Two upright posts stand side by side in the front frame of a dog kennel, 20 mm apart so that a divider slides between them, and each takes the latch side of one door. The post fits the 800 mm between sill and top rail; a keeper 30 mm wide and 70 mm high sits on its front at mid-height, held from behind by two 4.2 mm screws 20 mm above and below the middle and 4 mm off the keeper's centre line toward the door, each inside an 8 mm sleeve that stands on the front wall. A dog may push the door outward with 500 N at the latch, all of which reaches the keeper, and 4,000 posts are made a year.

The worst section is at the keeper's screws, not at the middle. There 500 N on an 800 mm span gives 95 N m. In a 30 x 20 mm tube with a 1 mm wall, less its holes, that is about 200 MPa, under the 235 MPa yield of S235. A 20 mm wide tube would reach about 317 MPa. The 30 mm width also backs the keeper fully.

Each hole is stepped: 8.2 mm through the back wall to let the sleeve in, 4.5 mm through the front wall so that the sleeve stands on it and the screw cannot pull the tube flat. The holes sit 4 mm off the centre line, as the keeper asks. The ends are sawn square, since sill and top rail close them, and the post is powder coated with its frame.

The part in CadQuery (millimetres):

```python
"""Centre post, lying along x about its middle: its back is at -z, the door's side at +y."""

import cadquery as cq

HEIGHT = 1050
TUBE = 20
CORNER = 2
WALL = 1
CEILING = HEIGHT - TUBE
SILL_TOP = 230
OPENING_H = CEILING - SILL_TOP
MULLION = 30
TAPPING_CLEAR = 4.5
LATCH_SPACER_D = 8
WELD_PLAY = 0.2
BOSS_Y = 20
KEEPER_BOSS_X = -4


def both(x, *rest):
    return [(-x, *rest), (x, *rest)]


def tube(length, w=TUBE, h=TUBE, wall=WALL):
    outer = cq.Workplane("XY").box(length, w, h).edges("|X").fillet(CORNER)
    bore = (
        cq.Workplane("XY")
        .box(length, w - 2 * wall, h - 2 * wall)
        .edges("|X")
        .fillet(CORNER - wall)
    )
    return outer.cut(bore)


latch_holes = cq.Workplane("XY", origin=(0, 0, -TUBE / 2)).pushPoints(both(BOSS_Y, -KEEPER_BOSS_X))
near = latch_holes.circle((LATCH_SPACER_D + WELD_PLAY) / 2).extrude(2 * WALL)
far = latch_holes.circle(TAPPING_CLEAR / 2).extrude(TUBE)

result = tube(OPENING_H, w=MULLION).cut(near).cut(far)
```
